The tail half of a leather watch strap needs its inner layer, the one against the skin. Measure from the spring bar, with the strap laid flat.

The top ply, 1 mm thick, folds round the bar and is glued back under itself as a flap that ends at 11.5 mm. A cross seam at 9 mm must hold the end of your part over that flap. The top ply has eight 2.5 mm holes for the buckle's tongue, 6 mm apart, the first at 53.9 mm. It ends at 116.9 mm in a tip that narrows over the last 10 mm from 19.8 to 3 mm wide. At the bar it is 21.8 mm wide, reaching 19.8 mm well before the holes.

After gluing, the strap is curved to a 19 mm inside radius, starting 12 mm from the bar. The buckle's tongue pulls with up to 50 N in any one hole. Sweat, and daily bending. 20,000 a year.

The tongue passes through both layers, so the holes have to meet. I give this ply the same flat pattern of eight holes and tip as the top one, and glue it holes on holes. Both plies then share the tongue's 50 N.

It is die-cut from 1 mm leather, 110.4 mm long. All the slack in length is sent to the bar end, where the lining laps the folded flap. Glued flat, the lap is about 4.7 mm, which puts the cross seam about 2.2 mm inside the lining's end. A shorter blank would soon leave that seam holding only its edge.

Past the flap the lining steps up by 1.05 mm, one ply and a glue line, to meet the top ply. Step and curves are formed hot. Near the bar the strap is one ply thicker; I accept that, as it keeps the flap's cut end off the skin.

CAD program (CadQuery, mm):

```python
"""Long lining, drawn curved as worn, not flat.

The origin is on the spring bar's axis: x runs from the dial towards the back of the watch, y across the strap, z outward from the watch's middle.
The bar end is drawn 2.4 mm nearer the bar than it lies when glued flat, holes on holes.
"""

from math import acos, asin, cos, degrees, radians, sin
import cadquery as cq

PLAY = 0.05
BAR_Y = 22.9
PLY = 1
EYE_W = 21.8
TAIL_W = 19.8
TAPER_X = 32
CLIMB = 46
LEAD = 12
LOOP_R = 19
FLAP_L = 11.5
FLAP_RISE = 30
FLAP_R = 4
GLUE = 0.05
TO_BUCKLE, TAIL_TURN, TAIL_FROM, TAIL_L, HOLES, HOLE_IN_USE, HOLE_D, HOLE_PITCH = 12, 25, 23, 10, 8, 5, 2.5, 6
LOOP_Y = BAR_Y + LEAD * sin(radians(CLIMB)) - LOOP_R * cos(radians(CLIMB))
LAP = 2 * PLY + PLAY  # the long half lies on the short one
SKEW = degrees(asin(LAP / (2 * LOOP_Y)))
REAR = 2 * LOOP_Y * cos(radians(SKEW))
RAMP = (2 * PLY - GLUE - FLAP_R * (1 - cos(radians(FLAP_RISE)))) / sin(radians(FLAP_RISE))
THROAT = RAMP * cos(radians(FLAP_RISE)) + FLAP_R * sin(radians(FLAP_RISE))
LONG = [(LEAD, 0), (LOOP_R, 90 + CLIMB - SKEW), (REAR, 0), (LOOP_R + LAP, TAIL_TURN)]
JOG, JOG_R = PLY + GLUE, 2 * PLY
JOG_X, JOG_Z = LEAD - FLAP_L, LOOP_R - JOG + JOG_R  # from the centre of the step's first bend to the loop's
MERGE = degrees(acos((JOG_X * sin(radians(FLAP_RISE)) + JOG_Z * cos(radians(FLAP_RISE)) - JOG_R - PLY) / (LOOP_R - PLY))) - FLAP_RISE
JOG_L = JOG_X * cos(radians(FLAP_RISE)) - JOG_Z * sin(radians(FLAP_RISE)) + (LOOP_R - PLY) * sin(radians(FLAP_RISE + MERGE))
LINING_END = [(FLAP_L - THROAT, 0), (-JOG_R, -FLAP_RISE), (JOG_L, 0), (PLY, FLAP_RISE + MERGE)]
START = cq.Location((0, 0, 0), (0, 1, 0), -CLIMB)


def advance(pose, size, angle):
    if angle:
        return pose * cq.Location((0, 0, -size)) * cq.Location((0, 0, 0), (0, 1, 0), angle) * cq.Location((0, 0, size))
    return pose * cq.Location((size, 0, 0))


def run_length(runs, height=0):
    return sum(radians(angle) * (size + height) if angle else size for size, angle in runs)


def station(runs, s, height, pose):
    """The place on the path that lies s along a line at this height over it: x ahead, z outward."""
    for size, angle in runs:
        length = run_length([(size, angle)], height)
        if s <= length:
            return advance(pose, size, angle * s / length) if angle else advance(pose, s, 0)
        pose, s = advance(pose, size, angle), s - length
    return advance(pose, s, 0)


def side_point(pose, height):
    """The point at this height over the path, in the side view."""
    x, _, z = (pose * cq.Location((0, 0, height))).toTuple()[0]
    return x, z


def ply(runs, pose):
    """A band that follows the runs from pose, cut to the strap's taper."""
    side = cq.Workplane("XZ").moveTo(*side_point(pose, 0))
    legs = []
    for size, angle in runs:
        middle, end = advance(pose, size, angle / 2), advance(pose, size, angle)
        if angle:
            side = side.threePointArc(side_point(middle, 0), side_point(end, 0))
        else:
            side = side.lineTo(*side_point(end, 0))
        legs.append((pose, middle, angle))
        pose = end
    side = side.lineTo(*side_point(pose, PLY))
    for start, middle, angle in reversed(legs):
        if angle:
            side = side.threePointArc(side_point(middle, PLY), side_point(start, PLY))
        else:
            side = side.lineTo(*side_point(start, PLY))
    band = side.close().extrude(EYE_W / 2, both=True)

    edge = [(-5, EYE_W / 2), (0, EYE_W / 2), (TAPER_X, TAIL_W / 2), (60, TAIL_W / 2)]
    taper = (
        cq.Workplane("XY")
        .polyline(edge + [(x, -y) for x, y in reversed(edge)])
        .close()
        .extrude(80, both=True)
    )
    return band.intersect(taper)


LINING_AT = START * cq.Location((THROAT, 0, -JOG))
HOLE_AT = [HOLE_PITCH * (k - HOLE_IN_USE) for k in range(HOLES)]
LONG_LINING = LINING_END + [(LOOP_R, LONG[1][1] - MERGE)] + LONG[2:]

hole_in_use = run_length(LONG_LINING[:-1], PLY / 2) - TO_BUCKLE - 0.2
to_tip = LONG_LINING + [(hole_in_use + TAIL_FROM - run_length(LONG_LINING, PLY / 2), 0)]

# holes and tip
*holes, tip = [station(LONG_LINING, hole_in_use + s, PLY / 2, LINING_AT) for s in (*HOLE_AT, TAIL_FROM)]

tail = (
    cq.Workplane("XY")
    .moveTo(0, -TAIL_W / 2)
    .threePointArc((6, -7.2), (TAIL_L, -1.5))
    .lineTo(TAIL_L, 1.5)
    .threePointArc((6, 7.2), (0, TAIL_W / 2))
    .close()
    .extrude(PLY)
)
punch = cq.Workplane("XY").cylinder(5, HOLE_D / 2)

result = ply(to_tip, LINING_AT).union(cq.Workplane(obj=tail.val().moved(tip)))
for hole in holes:
    result = result.cut(cq.Workplane(obj=punch.val().moved(hole)))
```
